At each end of a linear guide, 3 mm balls leave the loaded raceways and must be turned back into return holes. This cover does that for both loops. The datum is the centre of the guide block's end face, 24 mm wide and 7 mm high.

- Raceways at ±12.25 mm, return holes of 3.2 mm at ±7.25 mm.
- Inside each turn lies a half-round guide, 1.7 mm in radius and 4.4 mm long, its flat on the block. It may carry a 0.5 mm gate stub at either end.
- Block: seats 3.6 mm across and 1 mm deep at ±3.3 mm, with M2 threads below.
- Outside: a steel wiper plate, to be held 0.7 mm off the cover through 4 mm holes in its rubber, under the same screws.
- Block and covers lie in the channel of a sliding table, 25 mm wide, its roof 4 mm above the datum. The opposing raceways run along its walls.
- The opposing raceway has a groove 1.2 mm wide, reaching 2.2 mm outward from the balls' centres.
- The body's top lies 3.5 mm below the datum.
- 12,000 a year, greased, at up to 500 mm/s.

Balls slide along this part, and its shape is all small curves, so it is moulded in acetal, which is slippery and holds its size.

The balls sweep out to 2.5 + 1.6 = 4.1 mm from the block. The cover is 4.9 mm thick, leaving 0.8 mm behind them. It is 6.4 mm high, so it clears the body by 0.3 mm.

The delicate spot is where a ball leaves the raceway. A tongue 0.8 mm wide runs in the opposing groove with 0.2 mm to spare all round. It begins 0.1 mm outside the balls' path, so they meet a smooth curve and no edge.

A relief across each guide's seat takes the gate stub whichever way round the guide is fitted. Spigots 3.5 mm across locate the cover on the block. Bosses 0.7 mm high on the outer face carry the wiper plate, so the screws clamp on solid plastic and not on rubber. A pocket in the middle thins the thickest section.

CAD program (build123d, mm):

```python
"""Ball cover. Origin: the middle of the face that lies on the block; x runs across the guide."""

from build123d import *

BREAK = 0.2
ROOT_R = 0.4  # inside corners of mouldings
CHANNEL_W = 25
BLOCK_W = 24
TRACK_D = 3.2
TURN_R = 2.5
BALL_Y = (BLOCK_W + CHANNEL_W) / 4
TURN_Y = BALL_Y - TURN_R
RELIEF_W = 1.2
TABLE_RELIEF = 2.2
COVER_H = 6.4
COVER_T = 4.9
COVER_DRAFT = 1
COVER_SCREW_Y = 3.3
COVER_HOLE = 2.2
SPIGOT_D = 3.5
SPIGOT_H = 0.8
CORING_W, CORING_H, CORING_DEPTH = 2.4, 4, 3.2
SCOOP_R, SCOOP_FROM = 1.3, 2.2
TONGUE_W, TONGUE_REACH = RELIEF_W - 0.4, TABLE_RELIEF - 0.2  # it runs in the table's relief
SPOOL_R, SPOOL_H, SPOOL_PLAY, SPOOL_END_PLAY = 1.7, 4.4, 0.05, 0.1
STUB_ROOM_W, STUB_ROOM_L, STUB_ROOM_H = 1.6, 5.5, 1  # a relief across each return guide's seat takes the stub of its gate, either way round
PAD_T = 0.8
PAD_SQUEEZE = 0.1
BOSS_D, BOSS_H = 3.8, PAD_T - PAD_SQUEEZE  # the scraper plate seats on these, through its rubber
UP = (Align.CENTER, Align.CENTER, Align.MIN)
DOWN = (Align.CENTER, Align.CENTER, Align.MAX)
SIDES = (-1, 1)


def ball_turn():
    """The room that a ball sweeps as it turns about y, with the seat of the return guide and the relief for its gate."""
    with BuildPart(mode=Mode.PRIVATE) as room:
        with BuildSketch():
            SlotCenterToCenter(2 * TURN_R, TRACK_D)
            Rectangle(2 * (SPOOL_R + SPOOL_PLAY), SPOOL_H + 2 * SPOOL_END_PLAY)
            split(bisect_by=Plane.YZ)
        revolve(axis=Axis.Y)
        Box(STUB_ROOM_W, STUB_ROOM_L, 2 * STUB_ROOM_H)
    return room.part


with BuildPart() as cover:
    with BuildSketch():
        Rectangle(BLOCK_W, COVER_H)
    extrude(amount=COVER_T, taper=COVER_DRAFT)
    # a tongue on each scoop begins outside the balls' path and lifts them out of the table's raceway on a tangent
    with Locations(*[(side * BALL_Y, 0) for side in SIDES]):
        Box(2 * TONGUE_REACH, TONGUE_W, COVER_T, align=UP)
        with Locations((0, 0, SCOOP_FROM)):
            Cylinder(SCOOP_R, COVER_T - SCOOP_FROM, align=UP)
    with Locations(*[(side * TURN_Y, 0) for side in SIDES]):
        add(ball_turn(), mode=Mode.SUBTRACT)
    with Locations(*[(side * COVER_SCREW_Y, 0) for side in SIDES]):
        Cylinder(SPIGOT_D / 2, SPIGOT_H, align=DOWN)
        chamfer(cover.edges().group_by(Axis.Z)[0], BREAK)
        with Locations((0, 0, COVER_T)):
            Cylinder(BOSS_D / 2, BOSS_H, align=UP)
        Hole(COVER_HOLE / 2)
    with BuildSketch(Plane.XY.offset(COVER_T)):
        RectangleRounded(CORING_W, CORING_H, 2 * ROOT_R)
    extrude(amount=-CORING_DEPTH, taper=COVER_DRAFT, mode=Mode.SUBTRACT)
    fillet(cover.edges().filter_by_position(Axis.Z, COVER_T - CORING_DEPTH - 0.01, COVER_T - CORING_DEPTH + 0.01).filter_by_position(Axis.X, -CORING_W, CORING_W), ROOT_R)

result = cover.part
```
